Where the 8.5 mm floating cord of a pool cleaner leaves the top of the lid, a cover has to close the 30 mm hole and guide the cord, yet let trapped air out as the cleaner sinks. Measured from the crown on the cord's axis, the lid falls about 1 mm at 39 mm fore and aft, and 11 mm at 35 mm to each side. It has two 5.2 mm holes at 30 mm fore and aft, and a gate mark 7 mm wide, up to 0.4 mm proud, at 21.5 mm behind the axis. The cord's plug, 11 mm across at its tip, ends 1.5 mm below the crown. The cord's pull is taken elsewhere; only its sideways sway reaches this part, in full sun.

Only sway loads the cover, so a thin ASA shell is enough: an oval of 70 x 78 mm, 1.8 mm thick, that follows the crown with 0.15 mm of play.

In its middle a cone rises 9.5 mm above the crown and narrows to an 8.8 mm hole, which steadies the cord above its plug. The cone is hollow, to keep the wall even and lead the air up to its top.

The hole fits the cord too closely for air to pass. Four notches, 2.2 mm wide, open round it at the highest point, so no bubble stays beneath. The swaying cord would chafe on square edges, so the rim of hole and notches has a radius of 1 mm at the top and 0.5 mm underneath, and the corners where the notches open into the hole are rounded to 1.2 mm.

Two pads with 6.2 mm holes stand over the holes in the lid and give flat seats to the push-in plugs that hold the cover. A shallow round recess clears the gate mark, and is repeated at the front.

The part in build123d (millimetres):

```python
"""Cord saddle. The cord's axis is z, the lid's crown lies at z = 245.5, and y runs rearward."""

import math
from functools import cache
from itertools import accumulate
from build123d import *

draft = 1.0
fan_z = 45
lid_rows = [(0, 207, 203, 0), (10, 210, 206, 0), (20, 213.5, 211, 0), (30, 212.5, 209, 0), (40, 208, 198, 3), (50, 203, 185, 14),
            (60, 196, 172, 23), (70, 190, 161, 21), (80, 186, 155, 17), (90, 185, 154, 15.5)]
fan_angles = [6, 8.5, 10.5, 12, 13, 14, 15, 16, 17.5, 19, 20.5, 22, 23.5, 25, 26.5, 28.5, 30.5, 33, 36, 39, 42, 46, 50, 55, 60, 66, 72, 78, 84, 90]
fan_stations = [0, 9, 17, 24, 30, 35, 40, 44, 48, 51, 54, 57, 60, 63, 66, 69, 72, 75, 78, 82, 86, 90, 94, 98, 102, 106, 111]
body_half, side_draft = 131, 0.75
shoulder_r = 20
hump_half, hump_rear_drop = 65, 2.5
shield_half, shield_step, shield_from, shield_full = 68, 3, 13, 50
groove_x, groove_tip_x, groove_half, groove_depth, groove_from, groove_full = 90, 78, 17, 5.5, 24, 55
arch_top = 167.5
crown_z = 245.5
sprue_y = 21.5
sprue_d = 6
saddle_half_x, saddle_half_y, saddle_thick, saddle_plug_y, saddle_pad_z, saddle_top_z, cord_d = 35, 39, 1.8, 30, 247.8, 255, 8.5
saddle_vent = 2.2  # four notches round the cord let the air out of the lid


def sin(angle):
    return math.sin(math.radians(angle))


def cos(angle):
    return math.cos(math.radians(angle))


def tan(angle):
    return math.tan(math.radians(angle))


def post(d, z0, z1, at=(0, 0), slope=draft):
    """A round boss or core, d across at z0 and narrowing toward z1."""
    plane, height = Plane((*at, z0), x_dir=(1, 0, 0), z_dir=(0, 0, z1 - z0)), abs(z1 - z0)
    return Solid.make_cone(d / 2, d / 2 - height * tan(slope), height, plane) if slope else Solid.make_cylinder(d / 2, height, plane)


def turned(outline):
    """An outline (r, z), turned about z."""
    return Solid.revolve(Face(Wire.make_polygon([(r, 0, z) for r, z in outline])), 360, Axis.Z)


def both_ends(shape):
    return [shape, mirror_of(shape, Plane.XZ)]


def mirror_of(shape, plane):
    return shape.mirror(plane)


def ease(t):
    t = min(max(t, 0), 1)
    return t * t * (3 - 2 * t)


def lid_row(angle):
    """The lid's table, read smoothly between its rows."""
    rows = [lid_rows[0], *lid_rows, lid_rows[-2], lid_rows[-3]]
    k, t = divmod(angle / 10, 1)
    return [b + t * (c - a + t * (2 * a - 5 * b + 4 * c - d + t * (3 * (b - c) + d - a))) / 2 for a, b, c, d in zip(*rows[int(k):int(k) + 4])][1:]


def lid_radius(angle, x):
    """The lid's top from the fan's centre line: crown, hump, the shield round the outlet, and the groove beside it."""
    sink = hump_rear_drop * ease((angle - 98) / 14) * ease((135 - angle) / 18)
    angle, x = min(angle, 180 - angle), abs(x)
    middle, shoulder, hump = lid_row(angle)
    radius = middle + (shoulder - middle) * (x / fan_stations[-1]) ** 2 + max(hump - sink, 0) * max(1 - (x / hump_half) ** 2, 0) ** 2
    down = max(shield_full - angle, 0) / (shield_full - shield_from)
    inside = (1 - ((x / shield_half) ** 2.6 + down ** 2.6) ** (1 / 2.6)) * shield_half
    radius += shield_step * ease(inside / 6 + 0.3) * (0.35 + 0.65 * ease((angle - shield_from) / 12)) * ease((groove_full + 20 - angle) / 30)
    down = max(groove_full - angle, 0) / (groove_full - groove_from)
    across = (x - groove_x + (groove_x - groove_tip_x) * down ** 2) / (groove_half * (1 - 0.3 * min(down, 1) ** 2))
    return radius - groove_depth * (1 - 0.35 * min(down, 1)) * max(1 - across ** 2 - down ** 10, 0) ** 1.1


def lid_section(angle, inset):
    """One section of the fan, lying inset under the skin."""
    def spot(x, radius):
        return Vector(x, -radius * cos(angle), fan_z + radius * sin(angle))

    def side(radius):
        return body_half - inset + (arch_top - fan_z - radius * sin(angle)) * tan(side_draft)

    top = []
    for x in fan_stations:
        radius = lid_radius(angle, x)
        across = (lid_radius(angle, x + 2) - lid_radius(angle, x - 2)) / 4
        along = (lid_radius(angle + 1, x) - lid_radius(angle - 1, x)) / (radius * math.radians(2))
        top.append((x, radius - inset * math.hypot(1, across, along)))
    (x, radius), drop = top[-1], shoulder_r - inset
    width = side(radius - drop) - x
    top += [(x + width * sin(a), radius - drop * (1 - cos(a)) + across * width * sin(a) * cos(a) ** 2) for a in (15, 30, 45, 60, 75, 90)]
    run = list(accumulate([b - a for a, b in zip(fan_stations, fan_stations[1:])] + [shoulder_r * math.pi / 12] * 6))
    points = [spot(-x, r) for x, r in top[:0:-1]] + [spot(x, r) for x, r in top]
    feet = [spot(side(20 - inset), 20 - inset), spot(-side(20 - inset), 20 - inset)]
    skin = Edge.make_spline(points, [(points[0] - feet[1]).normalized(), (feet[0] - points[-1]).normalized()], parameters=[-s for s in run[::-1]] + [0] + run, scale=False)
    return Wire([skin, Edge.make_line(points[-1], feet[0]), Edge.make_line(*feet), Edge.make_line(feet[1], points[0])])


@cache
def dome(inset):
    """The lid's body, inset under its skin (over it, if negative)."""
    return Solid.make_loft([lid_section(a, inset) for a in fan_angles + [180 - a for a in fan_angles[-2::-1]]])


with BuildPart() as cone:
    add(post(25, 242, saddle_top_z, slope=18))
    add(turned([(0, 240), (10.4, 240), (7.1, saddle_top_z - 2.2), (0, saddle_top_z - 2.2)]), mode=Mode.SUBTRACT)
    with BuildSketch(Plane((0, 0, saddle_top_z - 3), x_dir=(1, 1, 0))) as mouth:
        Circle(cord_d / 2 + 0.15)
        for a in (0, 90):
            SlotOverall(12.8, saddle_vent, rotation=a)
        fillet(mouth.vertices().sort_by_distance((0, 0, 0))[:8], 1.2)  # more than the rim's radius, which runs on round these corners
    extrude(amount=4, mode=Mode.SUBTRACT)
    # The cord sways against the mouth, so its rim is round at the top and underneath
    for level, radius in ((-1, 1), (-2, 0.5)):
        fillet(cone.faces().filter_by(Axis.Z).sort_by(Axis.Z)[level].inner_wires()[0].edges(), radius)

with BuildPart() as saddle:
    with BuildSketch(Plane.XY.offset(225)):
        Ellipse(saddle_half_x, saddle_half_y)
    extrude(amount=30)
    add(dome(-saddle_thick - 0.15), mode=Mode.INTERSECT)
    add(post(20, 240, 250, slope=0), mode=Mode.SUBTRACT)  # opens the shell under the cone; its edge lies within the cone's wall
    add([cone.part, *both_ends(post(11, 243, saddle_pad_z, (0, saddle_plug_y)))])
    add(dome(-0.15), mode=Mode.SUBTRACT)
    add(both_ends(post(6.2, 238, 250, (0, saddle_plug_y), 0)), mode=Mode.SUBTRACT)
    add(both_ends(post(sprue_d + 2.4, 240, crown_z + 0.5, (0, sprue_y))), mode=Mode.SUBTRACT)

result = saddle.part
```
